- Design the body of a hanging control box for a machine tool. It joins the operating face to the two end plates and encloses the wiring.
- Datum: the vertical swivel axis, seen from the operator.
- Face: a flat plate 448 wide, 493 high and 2 thick. It runs from 42 left to 406 right of the axis, with its front 60 before it. It comes off for service: screws hold it to both end plates and to four lugs, which are welded inside this part's front edges.
- Devices reach up to 52 behind the face's front. Cables up to 13 thick must pass behind them.
- Top: a 10 mm steel plate carries the swivel post, 74 in diameter, on the axis. A like plate closes the bottom. Both are cut to suit this part.
- Load: the whole box weighs 19 kg and hangs from the top plate; hands push and pull on it.
- Coolant splashes, oily hands.
- 400 a year; sizes in mm.

One wrap of sheet can form the back, both sides and the front edges, so I bend it from a single 2 mm steel blank with four bends. Its ends stay open for the two plates, which are welded in and make the box rigid. Powder coating follows the welding.

The back stands 50 mm behind the axis. The deepest device ends 8 mm before the axis and the sheet's inside lies 48 mm behind it, so 56 mm remain for cables. The 74 mm post reaches only 37 mm back, so it stands wholly on the top plate.

The sides lie 60 mm left and 424 mm right of the axis, 18 mm beyond the face. From there the sheet turns in at 45 degrees and ends just behind the face's edges. These bevels stiffen what would be two free edges 493 mm long, and turn no square corner toward the operator.

The bevels meet the face only along a line, with no overlap, so bare metal would let coolant creep in along both 493 mm seams. I therefore bed the face in neutral silicone: each time it is screwed on, a 3 mm bead first goes round the bevels' ends and the plates' front edges. The bevels' square-cut ends slant away from the face and leave a groove 1.4 mm deep behind it, which the bead fills. For service a thin blade slits the bead, and the old silicone is scraped off before the next goes on.

The shell is 484 mm wide and weighs about 0.706 x 0.493 x 0.002 x 7,850 = 5.5 kg.

The part in OpenSCAD (millimetres):

```openscad
// Pendant shell. The swivel axis is x = y = 0; x runs to the operator's right, y away from the operator, and z is the height above the floor.

$fn = 96;

SHEET = 2;  // thickness
PENDANT_U = [-60, 424];
PENDANT_V = [-60, 50];
PENDANT_Z = [1346, 1839];
FACE_U = [-42, 406];

FACE_V = PENDANT_V[0];
FACE_BACK = FACE_V + SHEET;
BEND = SHEET;  // inside radius
RUN = 20;      // the slanted lips run on this far before they are trimmed square

// Outer faces of the sheet, drawn to sharp corners
PENDANT_PLAN = [
    [FACE_U[0] + RUN, FACE_BACK - RUN],
    [PENDANT_U[0], FACE_BACK + 18],
    [PENDANT_U[0], PENDANT_V[1]],
    [PENDANT_U[1], PENDANT_V[1]],
    [PENDANT_U[1], FACE_BACK + 18],
    [FACE_U[1] - RUN, FACE_BACK - RUN]
];

// The plan shrunk to the centres of its bends
module bend_centres() {
    offset(delta = -(BEND + SHEET)) polygon(PENDANT_PLAN);
}

// Open front, with the ends of the lips square to the sheet; a bead of silicone seals them to the face
module front_opening() {
    polygon([
        [FACE_U[0] - 2 * RUN, FACE_BACK - 2 * RUN],
        [FACE_U[0] + RUN, FACE_BACK + RUN],
        [FACE_U[1] - RUN, FACE_BACK + RUN],
        [FACE_U[1] + 2 * RUN, FACE_BACK - 2 * RUN]
    ]);
}

module folded_section() {
    difference() {
        offset(r = BEND + SHEET) bend_centres();
        offset(r = BEND) bend_centres();
        front_opening();
    }
}

translate([0, 0, PENDANT_Z[0]])
    linear_extrude(height = PENDANT_Z[1] - PENDANT_Z[0])
        folded_section();
```
